The operator's desk of our positioner sits on a single post, and I need the piece between them. Twenty a year.

The post is a 40 mm square steel tube with 2 mm walls. The desk's floor is 2 mm aluminium and rests level on your part. Measured from the post's axis, the floor reaches 113 mm forward, 28 mm back and 180 mm to either side; the desk's front edge is 115 mm forward. It has four M4 nuts, at 33 mm left and right, 89 mm forward and 11 mm back; the screws come from below.

A cable rises inside the post and enters the desk on the post's axis through a rubber grommet. The grommet bulges 2.5 mm below the floor and is 18 mm across there. Someone will lean on the desk's front edge with 300 N. The desk must come off for repair.

The desk hangs mostly forward of its post, so the support must reach forward too. I use a flat S355 plate, 90 × 126 × 5 mm, laser cut and welded on top of the tube; the aluminium desk then screws to it and can come off.

The plate runs from 102 mm ahead of the post's axis to 24 behind, just inside the desk's floor. A lean of 300 N acts 95 mm ahead of the tube's front wall: 28.5 N m. The tube is only 40 mm wide, so I count no more of the plate than that: 40 × 5² / 6 = 167 mm³, or 171 N/mm², about half the yield of S355. At 3 mm it would be 475, past yield, and the desk would feel springy.

Four 4.5 mm holes match the desk's M4 nuts. At 33 mm either side they lie outside the tube, so a key reaches them from below. A 24 mm hole on the post's axis passes the cable and clears the grommet's 18 mm bulge.

The part in CadQuery (millimetres):

```python
"""Desk plate. The origin is the middle of its underside, y points back, and the post's axis is at y = 39."""

import cadquery as cq

POST_Y = 198
DESK_PLATE, DESK_PLATE_Y, DESK_SCREWS = (90, 126, 5), 159, (66, 100)
GROMMET = 16

length, width, thickness = DESK_PLATE

result = (
    cq.Workplane("XY")
    .box(length, width, thickness, centered=(True, True, False))
    .edges("|Z")
    .fillet(5)
    .cut(
        cq.Workplane("XY")
        .center(0, POST_Y - DESK_PLATE_Y)
        .circle((GROMMET + 8) / 2)
        .extrude(thickness)
    )
    .cut(
        cq.Workplane("XY")
        .rarray(*DESK_SCREWS, 2, 2)
        .circle(4.5 / 2)
        .extrude(thickness)
    )
)
```
